Round the front half of a round floor robot runs a shell that takes its knocks on furniture. Heights are from the floor, radii from the robot's centre. It slides 3.5 mm back and 2 mm sideways on fixed tabs, 2 mm thick with their top at z 27.5; the front tabs' edge has radius 158, struck 3.5 mm behind the centre. The front tabs span x ±34 to ±62 and ±72 to ±96; one more at each side, out to radius 155.6, runs from 4 to 16 mm ahead of the centre. A strip with its top face at z 25.3 joins it below the tabs, and the roof's lip, radius 150.5, overhangs it at z 70.2. Two lever ends push it forward with 3.4 N in all, bearing at radius 158, x ±63, z 36 to 39.6. Three sensor heads, 22 mm wide, look out between z 44 and 58, straight ahead and 40° to each side. The robot strikes at 0.3 m/s with 3.1 kg. At the sides the shell may reach radius 162. We need 60,000 a year.

A half ring that slides on from the front needs an open back, so the section is a C: an outer wall of 1.7 to 2 mm, a ledge below and a flange above, which stiffen it. It is moulded in ABS. One slide draws out of the back and forms both the channel and the sensors' opening.

The ledge's underside is at z 27.7, 0.2 above the tabs. The recess below it has radius 158, so it meets the front tabs all along after 3.5 mm. The outside has radius 160. The top lies at 69.9, 0.3 under the lip, and its flange runs in to radius 150, so the gap is covered at rest.

One opening, x ±118 and z 44 to 58, serves all three sensors; the outer heads' view ends near x 111. Six bosses at radius 156 take 2.2 mm thread-forming screws for the strip. They hang between the tabs, at 10.5°, 45° and 81.5° to each side of straight ahead, and clear them by at least 1.1 mm over the whole travel.

CAD program (build123d, mm):

```python
"""Bumper."""

import math
from functools import cache
from build123d import *

WALL = 2
DRAFT = 0.6
PLAY = 0.3
SMALL_PILOT = 1.7
HEIGHT = 76
BUMPER_R = 160
SEAM = 27.5
DECK = 70.2
LIP_R = 150.5
SHOULDER = 4.5
BUMPER_TOP = DECK - PLAY
LEDGE_R = 151.5
STRIP_TOP = SEAM - 2.2
STRIP_SCREW_R, STRIP_SCREW_ANGLES = 156, (10.5, 45, 81.5)
FLANGE_R = LIP_R - 0.5
WINDOW_X, WINDOW_Z = 118, (44, 58)
LEVER_Z = 36


def disc(d, x=0, y=0):
    with BuildSketch() as sketch:
        with Locations((x, y)):
            Circle(d / 2)
    return sketch.sketch


def discs(d, places):
    return [disc(d, *place) for place in places]


def poly(points, r=0):
    area = sum(a[0] * b[1] - a[1] * b[0] for a, b in zip(points, [*points[1:], points[0]]))
    with BuildSketch() as sketch:
        Polygon(*(points if area > 0 else points[::-1]), align=None)
        if r:
            fillet(sketch.vertices(), r)
    return sketch.sketch


def rect(x0, x1, y0, y1, r=0):
    return poly([(x0, y0), (x1, y0), (x1, y1), (x0, y1)], r)


def polar(r, angle, about=(0, 0)):
    return about[0] + r * math.cos(math.radians(angle)), about[1] + r * math.sin(math.radians(angle))


def sided(points, s):
    return [(s * x, y) for x, y in points]


def both(points):
    return [*points, *sided(points, -1)]


def taper(shapes, z0, z1, draft=DRAFT):
    """Solids of the outlines, true at z0 and narrowing toward z1; up to 3 mm high they stay straight."""
    solids, way = [], math.copysign(1, z1 - z0)
    for shape in shapes if isinstance(shapes, list) else [shapes]:
        for face in shape.faces():
            solid = Solid.extrude(face.moved(Location((0, 0, z0))), (0, 0, z1 - z0))
            if draft and abs(z1 - z0) > 3:
                walls = [f for f in solid.faces() if abs(f.normal_at().Z) < 0.01]
                solid = solid.draft(walls, Plane((0, 0, z0), z_dir=(0, 0, way)), draft)
            solids.append(solid)
    return solids


def block(shape, z0, z1, draft=DRAFT):
    return taper(shape, z0, z1, draft)[0]


def along(profile, y0, y1, draft=DRAFT):
    """A front profile, drawn as (x, z), run from y0 to y1."""
    return Plane.XZ * block(profile, -y0, -y1, draft)


def turned(profile, x=0, y=0):
    """A profile, drawn as (r, z), revolved about the upright through x, y."""
    return Pos(x, y) * Solid.revolve((Plane.XZ * profile).face(), 360, Axis.Z)


def pad(shapes, z0, z1, draft=DRAFT):
    add(taper(shapes, z0, z1, draft))


def pocket(shapes, z0, z1, draft=DRAFT):
    add(taper(shapes, z0, z1, draft), mode=Mode.SUBTRACT)


def holes(d, places, z0, z1):
    pocket(discs(d, places), z0, z1, 0)


def cut(solids):
    add(solids, mode=Mode.SUBTRACT)


def keep(solid):
    add(solid, mode=Mode.INTERSECT)


def shoulder(r, z0, z1, radius, inner=0):
    """The profile of a wall that leans in as it rises and rounds over into a flat top."""
    top = r - (z1 - z0) * math.tan(math.radians(0.9))
    with BuildSketch() as profile:
        add(poly([(inner, z0), (r, z0), (top, z1), (inner, z1)]))
        fillet(profile.vertices().sort_by_distance((top, z1))[0], radius)
    return profile.sketch


def strip_screws():
    return both([polar(STRIP_SCREW_R, 90 - a) for a in STRIP_SCREW_ANGLES])


def bumper_room():
    """The channel between the ledge and the top flange."""
    r, low, high = BUMPER_R - 2.3, SEAM + 3, BUMPER_TOP - 1.6
    return poly([(0, low - 0.4), (LEDGE_R - 1, low - 0.4), (r + 0.3, low + 0.3), (r + 0.3, LEVER_Z + 6), (r - 0.2, high - 3), (r - 2.6, high - 0.6), (LIP_R - 2, high), (0, high)])


def window_opening(by=0):
    return along(rect(-WINDOW_X - by, WINDOW_X + by, WINDOW_Z[0] - by, WINDOW_Z[1] + by, 3), 95, 165, 0)


@cache
def make_bumper():
    with BuildPart() as bumper:
        add(turned(shoulder(BUMPER_R, STRIP_TOP, BUMPER_TOP, SHOULDER, FLANGE_R)))
        cut(turned(bumper_room()))
        cut([block(disc(2 * LEDGE_R), STRIP_TOP, SEAM + 4, 0), block(disc(2 * (BUMPER_R - WALL)), STRIP_TOP, SEAM + 0.2)])
        pad(discs(4.8, strip_screws()), SEAM + 0.5, STRIP_TOP)
        holes(SMALL_PILOT, strip_screws(), STRIP_TOP, SEAM + 4)
        keep(block(rect(-170, 170, 0, 170), 0, HEIGHT, 0))
        cut(window_opening())
    return bumper.part


result = make_bumper()
```
